Support for one narrow belt in a unit that rises between conveyor rollers and moves totes sideways.

- Eight per line, 240 a year.
- Datum: the top of a 50 mm wide steel cross tube, which passes under the belt at mid-length and carries the part. The tube's corners are rounded to 8 mm, so its top is flat over 34 mm.
- The belt is 56 mm wide. The inner face of its top run is 62 mm above the datum, and must not be lifted.
- The belt's two pulleys are 180 mm in diameter, 470 mm apart and centred 28 mm below the datum. They are crowned: over the outer 20 mm at each side of their 64 mm wide face, the radius falls by 0.5 mm.
- Rollers on both sides leave a 75 mm wide gap.
- Load: a 16 kg tote rests on four belts. Assume that two carry it, so 79 N here.
- The whole unit lifts and drops 30 mm with every tote.

The belt needs a flat strip under it, held 61 mm above a tube. An L-shaped piece of 3 mm S235 gives strip and stand with a single bend, after laser cutting. Its lower edge is welded across the tube.

The strip is 50 mm wide, a little less than the belt and well inside the 75 mm gap. It is 270 mm long, which supports most of the free run and leaves 10 mm to each pulley at its widest. The top is 61 mm high, which leaves 1 mm under the belt's middle. The crowned pulleys hold the belt 0.3 mm lower at the strip's edges, so a gap of only 0.1 mm, as the beds of the line's belt conveyors have, would lift it there by up to 0.2 mm, and bending and welding can add as much again. With 1 mm, 0.7 mm is left at the edges: the belt passes clear of the strip when empty, and settles on it under a tote. The gap is set for this part alone (SLIDER_GAP), since one of the conveyors' beds backs the creasing wheels and they must keep 0.1.

The upright stands at one side, so the load acts 23.5 mm off it: 79 N x 23.5 mm = 1.9 Nm. Over the 34 mm that rest on the tube's flat and are welded, the 3 mm sheet sees 36 N/mm². Along the belt the upright acts as a 61 mm deep web, so the overhanging ends hardly bend.

The model, in FreeCAD:

```python
"""Transfer slider."""

import math

import FreeCAD as App
import Part
from FreeCAD import Vector

SHAFT = 25
SLIDER_GAP = 1  # under the belt's middle; the crowned pulleys hold its edges lower
TRANSFER_PULLEY = (SHAFT, ((180, 64), (50, 18)))
SLIDER = (50, 270, 3)
SLIDER_BAR_Z = 965
TRANSFER_AXIS = 962


width, length, sheet = SLIDER
top = TRANSFER_AXIS + TRANSFER_PULLEY[1][0][0] / 2 - SLIDER_GAP - SLIDER_BAR_Z - 25

# The bend has an inner radius of one thickness
inner = sheet
outer = 2 * sheet
y = -length / 2
left = -width / 2
right = width / 2
bend = Vector(left + outer, y, top - outer)
diagonal = Vector(-math.sqrt(0.5), 0, math.sqrt(0.5))

outer_top = bend + Vector(0, 0, outer)
outer_side = bend - Vector(outer, 0, 0)
inner_top = bend + Vector(0, 0, inner)
inner_side = bend - Vector(inner, 0, 0)

section = Part.Wire([
    Part.LineSegment(Vector(right, y, top), outer_top).toShape(),
    Part.Arc(outer_top, bend + diagonal * outer, outer_side).toShape(),
    Part.LineSegment(outer_side, Vector(left, y, 0)).toShape(),
    Part.LineSegment(Vector(left, y, 0), Vector(left + sheet, y, 0)).toShape(),
    Part.LineSegment(Vector(left + sheet, y, 0), inner_side).toShape(),
    Part.Arc(inner_side, bend + diagonal * inner, inner_top).toShape(),
    Part.LineSegment(inner_top, Vector(right, y, top - sheet)).toShape(),
    Part.LineSegment(Vector(right, y, top - sheet), Vector(right, y, top)).toShape(),
])
piece = Part.Face(section).extrude(Vector(0, length, 0))

result = piece
Part.show(result)
```
